Inside a sealed conveyor drum that turns at 14 rpm, a strip along the shell has to scoop oil from the sump and pour it over the fixed motor, whose heat the oil carries away. Its root follows the shell's bore, 192 mm in radius, with its middle 64 mm from the shell's middle toward the motor end, and it leans inward at 33 degrees to the bore's tangent, free edge leading. The stator lies from 3 mm before the shell's middle to 172 mm beyond it, the motor reaches 150 mm from the axis and must be cleared by at least 5 mm, and four strips, 90 degrees apart, go into each drum, which makes 2,400 a year; the drum drawn, cut open for display, keeps three.

The strip must hold oil on the way up and let it go above the motor. Leaning at 33 degrees, it lies level 33 degrees before the top and pours there. Its 45 mm of width bring the free edge to 170 mm from the axis, which still leaves about 20 mm to the motor. A length of 232 mm covers the whole stator.

A straight strip would let the oil run off sideways. The last 35 mm at each end are therefore bent 15 degrees toward the shell, so the root line climbs about 18 mm round the bore and dams the pocket. The root edge is cut back there, by 15.5 mm at the tips, to follow the bore.

The pocket holds less than 0.1 litre, or 1 N of oil, so 2 mm sheet is enough. DC01 bends easily and welds to the shell. The blank is laser-cut and needs only two bends.

The model, in CadQuery:

```python
"""Oil lip. A scoop: x runs from its welded root to its free edge, and its ends are bent up to the shell."""

from math import cos, radians, sin, tan
import cadquery as cq

LIP_L = 232
LIP_W = 45
LIP_T = 2
LIP_END, LIP_BEND, LIP_CUT_BACK = 35, 15, 15.5

half, flat, rise = LIP_L / 2, LIP_L / 2 - LIP_END, LIP_END * tan(radians(LIP_BEND))

# One half of the bent section, as (y, z): outer bend, outer end, inner end, inner bend
miter = LIP_T / 2 * tan(radians(LIP_BEND / 2))
end_y, end_z = LIP_T / 2 * cos(radians(LIP_BEND)), LIP_T / 2 * sin(radians(LIP_BEND))
section = [
    (LIP_T, flat + miter),
    (LIP_T / 2 - rise + end_y, half + end_z),
    (LIP_T / 2 - rise - end_y, half - end_z),
    (0, flat - miter),
]

lip = (
    cq.Workplane("YZ")
    .polyline(section + [(y, -z) for y, z in reversed(section)])
    .close()
    .extrude(LIP_W)
)
# The bends have a radius of 1.5 * LIP_T at mid-thickness
lip = lip.edges("|X and >>Y[-2]").fillet(LIP_T)
lip = lip.edges("|X and >Y").fillet(2 * LIP_T)

for side in (-1, 1):
    corner = (
        cq.Workplane("XZ")
        .polyline([(0, side * flat), (2 * LIP_CUT_BACK, side * (half + LIP_END)), (0, side * (half + LIP_END))])
        .close()
        .extrude(LIP_W, both=True)
    )
    lip = lip.cut(corner)

result = lip
```
